- Job: non-slip seat under the rear half of a quadcopter's battery.
- Datum: centre of the deck, x rearward; everything is alike on both sides.
- Strap slots, which must stay open: y 7 to 11 for x 30 to 53, and y 6.6 to 10.6 for x 57 to 64. Their ends are half round.
- A V-shaped window lies in front; its rear edge runs from (15.8, 0) to (22, ±10).
- The deck's edge is at y = 15.8 at x = 42, about 17 at x = 53 and 14 at x = 68.
- Screw heads 5.7 mm across and 1.65 mm high at (26, ±16) and (73.3, ±10.3); the battery stays off them.
- About 30 N presses down, shared with a pad further forward.
- Double-sided tape holds it to the flat deck and peels for a repair.
- 6,000 a year, used outdoors.

The strap slots take the middle of the deck, so the rubber has to go round them. I make one fork-shaped piece: a V about 6 mm wide behind the window, and two limbs that run back outside the slots to x = 68. One piece is quicker to place than two loose strips. The V sets the spacing of the limbs' front ends only: beside the front screws each limb joins it by a neck 2.5 mm wide, and rubber bends easily there. The rest of each limb is laid by eye, about 0.3 mm inside the deck's edge.

The limbs are about 4.5 mm wide near x = 42 and taper at their rear ends. Between the front and rear slots a small tongue on each side reaches in to y = 6.3, to use the bar of deck there.

It is EPDM, compression moulded, for grip and weather. Tape holds poorly on bare EPDM, so the flat underside is wiped clean and primed first. The 3 mm thickness lifts the battery 1.35 mm clear of the screw heads. The top has slanting grooves, 0.6 mm deep at 2 mm pitch, for bite in both directions. The corners beside the front screws are cut back by about 1 mm from the heads.

CAD program (FreeCAD, mm):

```python
"""Rear battery pad."""

import math
import FreeCAD as App
import Part
from FreeCAD import Vector

PAD_T = 3


def both_sides(half):
    """Corners (x, y, radius) of one side, followed by their mirror image about the x axis."""
    return half + [(x, -y, r) for x, y, r in reversed(half) if y]


REAR_PAD = both_sides([(16.5, 0, 1), (23, 10.7, 1), (28.3, 12.6, 1), (30.8, 16.7, 0.8), (42, 15.3, 25), (53, 17, 25), (68.5, 13.6, 0.6), (66, 10.8, 0.6),
                       (57.3, 10.8, 0.8), (56, 6.3, 0.6), (53.7, 6.3, 0.6), (52.5, 11, 0.8), (30, 11, 1), (23.8, 0, 1)])
TREAD_PITCH, TREAD_W, TREAD_DEPTH, TREAD_ANGLE = 2, 0.9, 0.6, 40


def outline(corners):
    """The face within straight lines from corner to corner, each corner rounded by its third number."""
    if sum(a[0] * b[1] - a[1] * b[0] for a, b in zip(corners, corners[1:] + corners[:1])) < 0:
        corners = corners[::-1]
    points = [Vector(x, y, 0) for x, y, _ in corners]
    ends = []
    for k, (p, (_, _, radius)) in enumerate(zip(points, corners)):
        back = (points[k - 1] - p).normalize()
        on = (points[(k + 1) % len(points)] - p).normalize()
        half = math.acos(back.dot(on)) / 2
        reach = radius / math.tan(half)
        middle = p + (back + on).normalize() * (radius / math.sin(half) - radius)
        ends.append((p + back * reach, middle, p + on * reach))
    edges = []
    for k, (start, middle, end) in enumerate(ends):
        edges.append(Part.LineSegment(ends[k - 1][2], start).toShape())
        edges.append(Part.Arc(start, middle, end).toShape())
    return Part.Face(Part.Wire(edges))


pad = outline(REAR_PAD).extrude(Vector(0, 0, PAD_T))

treads = []
for i in range(-30, 31):
    tread = Part.makeBox(160, TREAD_W, TREAD_DEPTH, Vector(-80, i * TREAD_PITCH - TREAD_W / 2, PAD_T - TREAD_DEPTH))
    tread.rotate(Vector(0, 0, 0), Vector(0, 0, 1), TREAD_ANGLE)
    treads.append(tread)

result = pad.cut(treads)
Part.show(result)
```
